The plate that pushes on a walker's thigh is hard plastic and needs a soft face. Its thigh side is hollow, curved to a 63.5 mm radius through 72°, and 82 mm high. Measured from mid-height, it is straight up and down for 30 mm each way; beyond that it rolls away from the leg.

Four countersunk screw heads stand 0.1 mm proud of that face, 10 mm above and below the middle and 31° to either side. The wearer must not feel them.

A window about 12 mm wide and 7 mm high goes through the plate, centred 7 mm above mid-height. A lug of the strut that carries the plate turns in it, 1.2 mm behind the face, and must stay free.

At peak the plate pushes with 35.5 N, at every step for hours, against trousers or bare skin, with sweat and rain. The pad stays on the plate. We need 4,000 a year.

Spread over the whole straight part of the plate, 35.5 N on about 80 x 60 mm is only 7 kPa, so a thin pad is enough. It is 2 mm of laminated fabric, foam and mesh, glued on.

The pad is 60 mm high because the plate rolls away beyond that and no longer presses. It runs the full 72° round, which covers the screws at 31° to either side. It also bridges the window, where the glue is left off so that the lug cannot stick to it. The corners are rounded to 4 mm so that they do not lift.

It is cut flat on a steel-rule die and takes the curve when it is stuck down, so it needs no forming tool.

The part in CadQuery (millimetres):

```python
"""Plate pad."""

import math
import cadquery as cq


def polar(r, angle):
    return r * math.cos(math.radians(angle)), r * math.sin(math.radians(angle))


CUFF_R, PLATE_R, PLATE_T, PLATE_ANGLE = 51, 66, 2.5, 36
PLATE_X = CUFF_R - PLATE_R
BAND_T, BAND_H = 2, 60
PLATE_B = 2 * PLATE_R * math.radians(PLATE_ANGLE)
CORNER_R = 4
INNER_R, OUTER_R = PLATE_R - PLATE_T - BAND_T, PLATE_R - PLATE_T


def spot(r, s, z):
    """The point s along the plate and z up, at a radius r from the plate's axis."""
    x, y = polar(r, math.degrees(s / PLATE_R))
    return cq.Vector(PLATE_X + x, y, z)


# the flat outline, laid round the plate and cut square out of a sheet
outline = cq.Sketch().rect(PLATE_B, BAND_H).vertices().fillet(CORNER_R)
sides = []
for edge in outline.reset().edges().vals():
    steps = 4 + int(edge.Length() / 4)
    points = edge.positions([k / steps for k in range(steps + 1)])
    rails = [
        cq.Edge.makeSpline([spot(r, p.x, p.y) for p in points], parameters=list(range(steps + 1)))
        for r in (INNER_R - 1, OUTER_R + 1)
    ]
    sides.append(cq.Face.makeRuledSurface(*rails))

sheet = (
    cq.Workplane(cq.Plane((PLATE_X, 0, -BAND_H / 2 - 2), (-1, 0, 0), (0, 0, 1)))
    .circle(OUTER_R)
    .circle(INNER_R)
    .extrude(BAND_H + 4)
)

result = (
    sheet.split(cq.Shell.makeShell(sides))
    .solids()
    .sort(lambda solid: solid.BoundingBox().zlen)[0]
)
```
